Under a robot's cover, two legs hold up a steel panel that takes the pull of the cable conduit. This is the left one. Origin: elbow axis, with x toward the arm's rear, y to the left taken as positive, heights from the arm's rim.

The rim has M4 threads at x −22 and −9, y 48. The panel's underside is at 136.5, with 4.5 mm holes at x −104, −36 and 5.5, y 28, for screws with nuts below. The cover leaves 55 mm from the centreline at the rim and 39 at the top, at x 11, where its rear rounds in.

A motor fills x −86 to −46, y 4 to 44, up to 83, and its plug reaches x −36. The motor's lead should be tied near x −21, height 80, with a push-in tie for a 4.8 mm hole.

The conduit pulls sideways with about 50 N, shared by both legs. Leads touch the part, and 1,200 are wanted each year.

The panel's screws lie 20 mm further in than the rim's, so the stay is bent like a Z: a foot turned outward on the rim, an upright web at y 35 to 38, and a lip turned inward under the panel. One laser-cut blank of 3 mm steel and two bends make it, with no tool to pay for. The lip's three holes end only 1.75 mm from the start of its bend, which would pull them oval if they were cut full size: they are cut at 3 mm in the blank and drilled to 4.5 after bending. The model shows the finished stay, with the holes at 4.5 mm.

The leg is 23 wide, x −27 to −4, which passes the motor's plug. Near the top it spreads, through sloping gussets, into a strip 18 high that runs over the motor to the panel's far screw.

Half the pull on a leg 133.5 long gives 25 x 133.5 / (23 x 3² / 6) = 97 MPa, even without the panel's help, against 235 for the steel.

A 4.8 mm hole in the leg takes the tie. The blank is tumbled so that no sharp edge meets a lead. The stay is zinc plated last, once it is bent and the lip's holes are drilled and deburred.

CAD program (CadQuery, mm):

```python
"""Left stay. Heights count from the table under the robot, with the arm's rim at z = 256; the finished part lies at negative y, which is the left."""

import cadquery as cq


def both_sides(*points):
    return [(x, side * y) for x, y in points for side in (1, -1)]


CLEAR = {3: 3.4, 4: 4.5, 5: 5.5, 6: 6.6, 8: 9}
SHEET = 3
RIM_Z = 256
COVER_Z = 395
STAY_SCREWS = both_sides((-22, 48), (-9, 48))
COVER_WALL = 2.5
PANEL_SCREWS = both_sides((-104, 28), (-36, 28), (5.5, 28))
STAY_X, STAY_Y, STAY_FOOT_Y, STAY_LIP_Y, STAY_TOP_X, STAY_WEB = (-27, -4), 35, 53, 23, (-110, 11), 18
STAY_TOP_Z, BEND_R = COVER_Z - COVER_WALL, 3
TIE_HOLE = 4.8  # push-mount ties in the stays
TIES = {"roll motor": (-1, -21, 336, 45), "lift motor": (1, -19, 350, 50), "upper": (1, -20, 318, 0), "lower": (1, -20, 275, 0)}  # side, x, level, lean; the last two hold brake and earth

STAY_GUSSET = 40


def tie_holes(side):
    return [(x, z) for on, x, z, _ in TIES.values() if on == side]


def stay_outline(bottom, top):
    """The stay seen from the side, as (x, height)."""
    web = STAY_TOP_Z - STAY_WEB
    return [(STAY_X[0], bottom), (STAY_X[1], bottom), (STAY_X[1], web - STAY_GUSSET), (STAY_TOP_X[1], web), (STAY_TOP_X[1], top), (STAY_TOP_X[0], top),
            (STAY_TOP_X[0], web), (STAY_X[0] - 12, web), (STAY_X[0], web - STAY_GUSSET)]


def near(*points):
    """Picks the edges that run through the given (y, z) points."""
    return lambda e: any(abs(e.Center().y - y) + abs(e.Center().z - z) < 1e-3 for y, z in points)


side = -1

foot, head, outer = RIM_Z + SHEET, STAY_TOP_Z - SHEET, STAY_Y + SHEET
stay = (
    cq.Workplane("YZ", origin=(STAY_TOP_X[0], 0, 0))
    .polyline([(STAY_Y, RIM_Z), (STAY_FOOT_Y, RIM_Z), (STAY_FOOT_Y, foot), (outer, foot), (outer, STAY_TOP_Z), (STAY_LIP_Y, STAY_TOP_Z),
               (STAY_LIP_Y, head), (STAY_Y, head)])
    .close()
    .extrude(STAY_TOP_X[1] - STAY_TOP_X[0])
    .edges("|X").filter(near((outer, foot), (STAY_Y, head))).fillet(BEND_R)
    .edges("|X").filter(near((STAY_Y, RIM_Z), (outer, STAY_TOP_Z))).fillet(BEND_R + SHEET)
)
outline = cq.Workplane("XZ").polyline(stay_outline(RIM_Z, STAY_TOP_Z)).close().extrude(-STAY_FOOT_Y)
stay = stay.intersect(outline)

foot_holes = cq.Workplane("XY", origin=(0, 0, RIM_Z)).pushPoints(STAY_SCREWS[::2]).circle(CLEAR[4] / 2).extrude(SHEET)
# cut at 3 in the blank, drilled to this size after bending
panel_holes = cq.Workplane("XY", origin=(0, 0, head)).pushPoints(PANEL_SCREWS[::2]).circle(CLEAR[4] / 2).extrude(SHEET)
web_holes = cq.Workplane("XZ", origin=(0, STAY_Y, 0)).pushPoints(tie_holes(side)).circle(TIE_HOLE / 2).extrude(-SHEET)
stay = stay.cut(foot_holes).cut(panel_holes).cut(web_holes)

if side < 0:
    stay = stay.mirror("XZ")

result = stay
```
